People talk to the robot through one microphone, which needs a small weatherproof home on the front slope of the body's top. Datum: mast axis, z above the ground, front toward -x.

- Surface it sits on: an oval collar, level at z=650, with half axes of 182 along and 148 across, centred at x=10. Its sides fall at 58 degrees, and its upper edge is rounded by 5.
- Lead hole in that slope: 5.5 across, level, at y=0 and z=642.
- Microphone: 14 across, 7 deep, facing forward, with its own rain membrane; lead 2.5.
- Lidar behind: its case begins at x=-165, and its view at z=667.
- A lift-off hood ends below, at x=-202 and z=627.
- No load but a hand's knock. Sun and rain.
- 200 a year, in the body's white.

The back of this piece has to match an oval slope, which is awkward to mill, and 200 a year don't pay for a mould. Sintered PA12 makes the curve directly, and paint gives the white.

It is a level cylinder, 22 across, with its front face at x=-201. That keeps it about 4 above the hood's end. Its top, at z=653, is 14 under the lidar's view. The rear is cut to the collar's surface with 0.2 left for adhesive, so the bond needs no screws through the body. The cut leaves out the rounding of the collar's upper edge, so the gap widens to 0.9 there; adhesive must fill it right across, to keep rain from the lead hole.

The microphone sits in a bore of 14.4, 8 deep, which sets it 1 mm back from the face and leaves 3.8 of wall round it. Sintering holds only about 0.3, so a bore of 14.1 could come out at 13.8, and the microphone is 14; this one comes out at 14.1 at the least, and is masked from the paint. A ring of silicone holds the microphone and keeps rain from running past it to the lead hole. A 5.5 hole runs on along the same axis to the one in the body. The rims are rounded by 2.

The model, in FreeCAD:

```python
"""Microphone housing."""

import math
import FreeCAD as App
import Part
from FreeCAD import Vector

GLUE_LINE = 0.2
DECK_Z = 650  # flat top round the mast
COLLAR_X, COLLAR_A, COLLAR_B, COLLAR_SLOPE = 10, 182, 148, 58
MIC_X = -201
MIC_Z = 642


def tan(a):
    return math.tan(math.radians(a))


def oval(a, b, z):
    edge = Part.Ellipse(Vector(COLLAR_X, 0, z), a, b).toShape()
    return Part.Wire([edge])


front = Vector(MIC_X, 0, MIC_Z)
inward = Vector(1, 0, 0)

housing = Part.makeCylinder(11, 33, front, inward)
housing = housing.makeFillet(2, [e for e in housing.Edges if isinstance(e.Curve, Part.Circle)])

sections = []
for h in (0, -50):
    grow = GLUE_LINE * tan(COLLAR_SLOPE / 2) + abs(h) / tan(COLLAR_SLOPE)
    sections.append(oval(COLLAR_A + grow, COLLAR_B + grow, DECK_Z + GLUE_LINE + h))
collar = Part.makeLoft(sections, True, True)
housing = housing.cut(collar)

housing = housing.cut(Part.makeCylinder(14.4 / 2, 8, front, inward))  # for a microphone of 14: sintering holds about 0.3; masked from the paint
housing = housing.cut(Part.makeCylinder(5.5 / 2, 28, front, inward))

result = housing.removeSplitter()
Part.show(result)
```
